Each driven roller of a pool robot turns on a plastic stub axle at both ends. This bush is the bearing between that axle and the robot's outer plate.

Along the axle, measured outward from the plate's seat face:
- The seat is a blind bore, 16.2 mm across and 11.5 mm deep, with a keyway 2.7 mm wide and 6.5 mm deep along the axis, its floor 9.2 mm from the axis.
- The acetal axle is 12 mm across and ends at 10 mm. The roller's shoulder stands at −2.3 mm and must not rub on the plate.
- Radial load is 260 N in running and 520 N for a few seconds at stall, at 50 rpm in both directions.
- The roller may tilt by up to 1.6°.
- Chlorinated water with sand, and no grease.
- It is pushed in by hand and must not turn in its seat. 120,000 a year.

Acetal running on acetal wears and squeaks, so against this axle I use PA6, moulded in one piece. Water is the only lubricant. The axle bears on about 10.9 × 12 = 131 mm², which gives 2.0 MPa in running and 4.0 MPa at stall. At 50 rpm the surface moves at only 0.03 m/s.

The bore is about 12.4 mm. Its 0.4 mm of play leaves room for fine sand, and over 10.9 mm of length it allows about 2° of tilt, more than the 1.6° asked. The seat is blind, so sand doesn't wash through: it can leave only by the inner end, and what stays wears both the bore and the axle. How fast, a run in sandy water must show.

A flange 2 mm thick and 21 mm across covers the seat's face. The roller's shoulder runs on it with 0.3 mm to spare and never touches the plate. A key 2.4 mm wide keeps the bush from turning, so wear is kept out of the plate. The bush is cheap to change; a worn axle costs a new roller end. The bore's inner end and the outer tip have lead-ins for fitting by hand.

The model, in CadQuery:

```python
"""Roller bush. Z points outward along the axle, from the robot's middle plane; the plate's seat face is at z = 198."""

import cadquery as cq

DRAFT = 0.6
AXLE_D = 12
BUSH_D = 16
BUSH_IN = 196
BUSH_END = 209
BUSH_KEY = (2.4, 2.2)
PLAY = 0.4  # on diameter, for bearings that run in sandy water

bore, r = (AXLE_D + PLAY) / 2, BUSH_D / 2

key = (
    cq.Workplane("XY", origin=(0, r, BUSH_IN + 2))
    .rect(*BUSH_KEY)
    .extrude(BUSH_END - 5 - (BUSH_IN + 2), taper=DRAFT)
)

bush = (
    cq.Workplane("XZ")
    .polyline([
        (bore + 0.5, BUSH_IN),
        (r + 2.5, BUSH_IN),
        (r + 2.5, BUSH_IN + 2),
        (r, BUSH_IN + 2),
        (r - 0.11, BUSH_END - 0.6),
        (r - 0.6, BUSH_END),
        (bore - 0.1, BUSH_END),
        (bore + 0.04, BUSH_IN + 0.5),
    ])
    .close()
    .revolve(360, (0, 0), (0, 1))
    .union(key)
)

result = bush
```
